- Two fingers pull this lever to drive the pump of a hand sprayer.
- Datum: pivot axis; x rearward, z up, in mm.
- Pivot: a 2.09 mm pin between cheeks 11.5 mm apart. A fixed lug, 4 mm wide and 5.6 mm across, sits on the middle of the pin.
- Piston: a flat 8.5 mm nose moving rearward and upward at 24°, on an axis 19.7 mm from the pivot. It travels 8 mm, evenly to both sides of the pivot. A 4.3 mm wide tongue sticks out 3.5 mm from the nose's lower part.
- Forward stop: a level shelf at z -7.7, 12 mm wide, front edge at x 11.9. A fixed hook takes up the middle 2 mm.
- The piston pushes back with 9 N at rest, 53 N at the end of a normal squeeze and 62 N at worst. The fingers should need no more than 30 N in normal use.
- Yearly need: 100,000.

Finger force sets the length. The blade reaches 63 mm from the pivot, against a piston force acting 18.9 to 20.1 mm from it. With the fingers centred at 45 mm, a normal squeeze ends at 53 × 20.1 / 45 = 24 N before friction.

A rib with a 3 mm crown radius pushes the nose. Over the 23° swing its contact moves 1.2 mm along the nose, about as far as the crown rolls, so there is little rubbing.

The lever is a PP moulding, parted left and right, with a slide from the rear that cores it into a channel. The front wall is 1.6 mm. The channel takes the lug and the piston's tongue, and splits the rear spur into two prongs that straddle the hook and land on the shelf.

The 11.1 mm hub leaves 0.2 mm to each cheek, and the pin hole has 0.2 mm of play.

The part in FreeCAD (millimetres):

```python
"""Trigger."""

from math import copysign, cos, degrees, radians, sin, tan

import FreeCAD as App
import Part
from FreeCAD import Vector

DRAFT, CORE_DRAFT, WALL = 1, 0.6, 1.2
TIGHT = 0.09
PLAY = 0.2
BODY_W = 15.5
PIVOT = (-37.3, 0, 40)
CYLINDER_ANGLE = 24
CYLINDER_Z = 35
SHELF_Z = 32.3
RIM_W, BLADE_W, PANEL_W, BEAD_W = 8.2, 8.6, 9, 9.6
KNUCKLE = (-5.8, 0.4), (-9, -4.5), (-7.4, -8.3)
FRONT = KNUCKLE[2], (-18.8, -31.5), (-34.1, -52.3)
BACK = (-32.8, -54.2), (-16.4, -42.4), (-2.3, -25.6)
HEEL = (1.1, -24.1), (3.1, -24.7), (2.4, -11.2)
CROWN = (1.5, 1.8), (-1, 2.4)  # between the cheeks
CREASE, RIM = ((-15, -24), (3, -20.6)), ((1.4, -26), (0.3, -4))
HUB_W, HUB_R, FRONT_WALL, CHANNEL_W = 11.1, 2.8, 1.6, 4
PUSH_R, PUSH_Z, RIB_T, RIB_Z, TIE_END = 3, -20.1, 2.4, -19.5, (7, -6.2)  # the crowned push rib and the tie above it
SPUR_L, SPUR_TIP = 14, 1.8
PIN_HOLE = 2
PISTON_AT = -36
CYLINDER = Vector(cos(radians(CYLINDER_ANGLE)), 0, sin(radians(CYLINDER_ANGLE)))
PUSH_X = (PISTON_AT - PUSH_R - CYLINDER.dot(Vector(*PIVOT) + Vector(0, 0, PUSH_Z - CYLINDER_Z))) / CYLINDER.x
SPUR_Z = SHELF_Z - PIVOT[2] - CHANNEL_W / 2 * tan(radians(DRAFT))  # its drafted prongs lie on the shelf
SPUR = (SPUR_L - 3, SPUR_Z), (SPUR_L, SPUR_Z), (SPUR_L, SPUR_Z + SPUR_TIP)
FACING = Vector(0, -1, 0)  # outlines run counterclockwise about this


def lean(length):
    """What a drafted core loses in radius over a length."""
    return length * tan(radians(CORE_DRAFT))


def lines(*points):
    """Straight spans through points in x and z, each a start, an end and no centre."""
    points = [Vector(x, 0, z) for x, z in points]
    return [(start, end, None) for start, end in zip(points, points[1:])]


def arc(*points):
    """A span through three points in x and z: its start, its end and its centre."""
    start, middle, end = (Vector(x, 0, z) for x, z in points)
    return start, end, Part.Circle(start, middle, end).Center


def span_edge(start, end, centre):
    """The edge of a span."""
    if centre is None:
        return Part.makeLine(start, end)
    middle = centre + (start - centre + end - centre).normalize() * (start - centre).Length
    return Part.Arc(start, middle, end).toShape()


def inside(span, at):
    """How far a point lies inward of a span, and the direction inward there."""
    start, end, centre = span
    if centre is None:
        inward = FACING.cross(end - start).normalize()
        return inward.dot(at - start), inward
    bulge = copysign(1, (start - centre).cross(end - centre).dot(FACING))
    return bulge * ((start - centre).Length - (at - centre).Length), (centre - at).normalize() * bulge


def drafted(outline, depth, angle=DRAFT):
    """An outline in x and z, drawn out toward -y with draft from the parting."""
    inset, rise = depth * tan(radians(angle)), Vector(0, -depth, 0)
    heads = []
    for before, span in zip(outline[-1:] + outline[:-1], outline):
        foot = span[0]
        n, m = inside(before, foot)[1], inside(span, foot)[1]
        heads.append(foot + rise + (n + m) * (inset / (1 + n.dot(m))))

    # Flat sides on the lines, conical ones on the arcs
    faces, top = [Part.Face(Part.Wire([span_edge(*span) for span in outline]))], []
    for (start, end, centre), head, next_head in zip(outline, heads, heads[1:] + heads[:1]):
        if centre is None:
            faces.append(Part.Face(Part.makePolygon([start, end, next_head, head, start])))
            top.append(span_edge(head, next_head, None))
        else:
            a, b = start - centre, end - centre
            faces.append(Part.makeLine(start, head).revolve(centre, a.cross(b), degrees(a.getAngle(b))))
            top.append(span_edge(head, next_head, centre + rise))
    faces.append(Part.Face(Part.Wire(top)))
    return Part.Solid(Part.Shell(faces))


def plate(points, out, thickness):
    """A polygon in x and z, drawn out toward -y from this far out from the middle."""
    corners = [Vector(x, -out, z) for x, z in points]
    return Part.Face(Part.makePolygon(corners + corners[:1])).extrude(Vector(0, -thickness, 0))


def channel(width, x_floor, x_open):
    """A slab between two upright faces that spread from x_floor to x_open, for the draft of a slide."""
    flare = lean(abs(x_open - x_floor))
    corners = [
        Vector(x_floor, -width / 2, -100),
        Vector(x_open, -width / 2 - flare, -100),
        Vector(x_open, width / 2 + flare, -100),
        Vector(x_floor, width / 2, -100),
    ]
    return Part.Face(Part.makePolygon(corners + corners[:1])).extrude(Vector(0, 0, 200))


def rounded(outline, corners):
    """The outline with a radius at each of these corners."""
    outline = list(outline)
    for (x, z), radius in corners:
        corner = Vector(x, 0, z)
        i = min(range(len(outline)), key=lambda k: (outline[k][0] - corner).Length)
        before, after = outline[i - 1], outline[i]
        n, m = inside(before, corner)[1], inside(after, corner)[1]
        reach = copysign(radius, n.cross(m).dot(FACING))
        # Step to the point that lies a radius away from both spans
        centre = corner
        for _ in range(20):
            (a, n), (b, m) = inside(before, centre), inside(after, centre)
            a, b, c = reach - a, reach - b, n.dot(m)
            centre = centre + (n * (a - b * c) + m * (b - a * c)) * (1 / (1 - c * c))
        start, end = centre - n * reach, centre - m * reach
        outline[i - 1] = (before[0], start, before[2])
        outline[i] = (end, after[1], after[2])
        outline = outline[:i] + [(start, end, centre)] + outline[i:]
    return outline


def trigger_side():
    """The trigger from the side: the blade with its spur, and the heel, which overlap inside."""
    # The back's arc runs on into the heel
    _, end, centre = arc(*BACK)
    radial = end - centre
    beyond = centre + (radial + FACING.cross(radial).normalize() * 4).normalize() * radial.Length
    back_end = (beyond.x, beyond.z)
    blade = [
        arc(*KNUCKLE),
        arc(*FRONT),
        *lines(FRONT[2], BACK[0]),
        arc(BACK[0], BACK[1], back_end),
        *lines(back_end, (0, SPUR_Z), SPUR[1], SPUR[2], CROWN[0], CROWN[1], KNUCKLE[0]),
    ]
    # The heel's ends run on into the blade and the spur
    heel_start = (2 * BACK[2][0] - HEEL[0][0], 2 * BACK[2][1] - HEEL[0][1])
    heel_end = tuple(b + (b - a) / 8 for a, b in zip(HEEL[2], SPUR[0]))
    heel = lines(heel_start, *HEEL, heel_end, (-2, -4), heel_start)
    return (
        rounded(blade, ((KNUCKLE[0], 3), (KNUCKLE[2], 0.8), (FRONT[2], 0.9), (BACK[0], 1), (back_end, 1))),
        rounded(heel, ((HEEL[1], 0.7), (HEEL[2], 2))),
    )


def behind_face(depth, out=0, rear=35):
    """The face of all that lies deeper than this behind the trigger's front, drawn this far out from the middle."""
    knuckle, front = ([Vector(x + depth, -out, z - depth / 3) for x, z in points] for points in (KNUCKLE, FRONT))
    rest = Part.makePolygon(
        [
            front[2],
            Vector(rear, -out, front[2].z - 1),
            Vector(rear, -out, 5),
            Vector(knuckle[0].x + 2, -out, 5),
            knuckle[0],
        ]
    )
    return Part.Face(Part.Wire([Part.Arc(*knuckle).toShape(), Part.Arc(*front).toShape()] + rest.Edges))


def trigger_channel(rear=35):
    """The trigger's hollow, open to the rear, round the push rib and the tie between the spur's prongs."""
    hollow = behind_face(FRONT_WALL, -BEAD_W, rear).extrude(Vector(0, -2 * BEAD_W, 0))
    for x, z in ((TIE_END[0], RIB_Z), TIE_END):
        root = RIB_T / 2 + lean(x + rear)
        rib = plate(
            [(-rear, z - root), (x, z - RIB_T / 2), (x, z + RIB_T / 2), (-rear, z + root)],
            -2 * BEAD_W,
            4 * BEAD_W,
        )
        hollow = hollow.cut(rib)
    return hollow.common(channel(CHANNEL_W, FRONT[2][0], rear))


blade, heel = trigger_side()
push = Part.makeCone(
    PUSH_R, PUSH_R - BEAD_W / 2 * tan(radians(DRAFT)), BEAD_W / 2, Vector(PUSH_X, 0, PUSH_Z), Vector(0, -1, 0)
)
trigger = drafted(blade, BEAD_W / 2).fuse(drafted(heel, BEAD_W / 2)).fuse(push).removeSplitter()
bead = min(trigger.Faces, key=lambda face: face.CenterOfMass.y)
front_middle = Vector(FRONT[1][0], -BEAD_W / 2, FRONT[1][1])
front_edge = min(bead.Edges, key=lambda edge: (edge.CenterOfMass - front_middle).Length)
trigger = trigger.makeFillet(0.6, [front_edge])

# The sides step down from the bead to the panel, the blade and the rear rim
panel_step = behind_face(WALL, PANEL_W / 2).extrude(Vector(0, -WALL, 0))
below_crease = plate(
    [(-40, -60), (CREASE[1][0], -60), CREASE[1], CREASE[0], (-40, CREASE[0][1])], BLADE_W / 2, WALL
)
blade_step = behind_face(WALL, BLADE_W / 2).extrude(Vector(0, -WALL, 0)).common(below_crease)
rim_step = plate([RIM[0], (20, RIM[0][1]), (20, RIM[1][1] + 8), RIM[1]], RIM_W / 2, WALL)
trigger = trigger.cut(panel_step).cut(blade_step).cut(rim_step)

hub = Part.makeCone(HUB_R, HUB_R - 0.1, HUB_W / 2, Vector(0, 0, 0), Vector(0, -1, 0))
trigger = trigger.fuse(hub)
trigger = trigger.fuse(trigger.mirror(Vector(0, 0, 0), Vector(0, 1, 0)))
trigger = trigger.cut(trigger_channel())
trigger = trigger.cut(
    Part.makeCylinder((PIN_HOLE + TIGHT + PLAY) / 2, BODY_W, Vector(0, -BODY_W / 2, 0), Vector(0, 1, 0))
)

result = trigger.removeSplitter()
Part.show(result)
```
